Cover for one side of a rack hinge that users fold by hand. It must pull off without tools, because bolt and stop pin are reached beneath it.

Heights are from the hinge's middle. The metal fork's outer face is at 12.9, with a 21 mm radius; rubber sockets of 2.5 mm bore, 5 mm outside and 4 depth sit flush in it at y = ±14. The bolt with its head or nut, up to 11.6 mm across, reaches 19.2 on the axis. A loose 6 mm stop pin ends at 15, at x = -15, and must not creep out. The fork's shank, 25.8 wide, leaves toward +x up to height 12.9, and a beam begins at x = 30. The moving tongue, 25.5 in radius, fills the middle up to 7.5; what it is fixed to stands higher, and swings past the cover no nearer than 27.5 from the axis.

Only fingers and wet cloths load it. Two hinges with two covers each: 1,600 a year.

It covers moving metal and comes off for service, so I mould a light PC-ABS V0 dome with 1.6 mm walls and no screws.

The radius is 26.5 mm, 1 mm more than the tongue's, so fingers meet a smooth edge, and 1 mm clear of what swings past at 27.5. The rim stops at height 8.5, 1 mm above the tongue, and the top is at 22, which leaves 1.2 mm inside over the bolt. A notch 26.4 wide lets the shank out.

Two 4 mm bosses at y = ±14 end level with the fork's face and rest on the 5 mm rubber sockets, not on the metal. From each a 3 mm peg, 3.6 long, pushes into its 2.5 mm rubber socket. The rubber grips by squeeze, so the dome can be pulled off and refitted many times.

A third post ends 0.2 mm above the stop pin and keeps it in. All features point toward the rim, so a plain two-part mould releases them.

The model, in CadQuery:

```python
"""Rack dome."""

import math
import cadquery as cq

PEG_D = 3
PEG_L = 3.6
DRAFT = 1
RACK_POD_R = 26.5
RACK_POD_H = 22
FORK_SLOT = 17
FORK_H = 12.9
SHANK_W = 25.8
STOP_R = 15
STOP_L = 30
DOME_PEGS, DOME_WALL = [(0, -14), (0, 14)], 1.6
SLOPE = math.tan(math.radians(DRAFT))


def rod(point, d, length):
    """A round bar up from a point; it widens by the draft."""
    return cq.Workplane(obj=cq.Solid.makeCone(d / 2, d / 2 + length * SLOPE, length, cq.Vector(*point)))


def peg(root, length):
    """A moulded pin, pointing down, with a lead-in, which a rubber socket grips."""
    return (
        cq.Workplane("XZ")
        .polyline([(0, 0), (PEG_D / 2 + (length - 1) * SLOPE, 0), (PEG_D / 2, 1 - length), (PEG_D / 2 - 0.5, -length), (0, -length)])
        .close()
        .revolve(360, (0, 0, 0), (0, 1, 0))
        .translate(root)
    )


def rack_dome_skin(inset):
    middle = FORK_SLOT / 2 - 1
    a, b = RACK_POD_R - inset, RACK_POD_H - middle - inset
    low, high = FORK_SLOT / 2 - 0.5 * bool(inset), RACK_POD_H - inset - 0.03
    start, end = math.asin((low - middle) / b), math.asin((high - middle) / b)
    return (
        cq.Workplane("XZ")
        .moveTo(0, low)
        .lineTo(a * math.cos(start), low)
        .ellipseArc(a, b, math.degrees(start), math.degrees(end))
        .lineTo(0, high)
        .close()
        .revolve(360, (0, 0, 0), (0, 1, 0))
    )


def dome_notch():
    low = FORK_SLOT / 2 - 1
    return (
        cq.Workplane("XY", origin=(25, 0, low))
        .rect(30, SHANK_W + 0.6)
        .extrude(FORK_H + 0.1 - low, taper=DRAFT)
    )


def make_rack_dome():
    dome = rack_dome_skin(0).cut(rack_dome_skin(DOME_WALL)).cut(dome_notch())
    for x, y in DOME_PEGS:
        dome = dome.union(rod((x, y, FORK_H), PEG_D + 1, 10).intersect(rack_dome_skin(0.9)))
        dome = dome.union(peg((x, y, FORK_H), PEG_L))
    stop = rod((-STOP_R, 0, STOP_L / 2 + 0.2), PEG_D, 10).intersect(rack_dome_skin(0.9))  # keeps the stop pin in
    return dome.union(stop)


result = make_rack_dome()
```
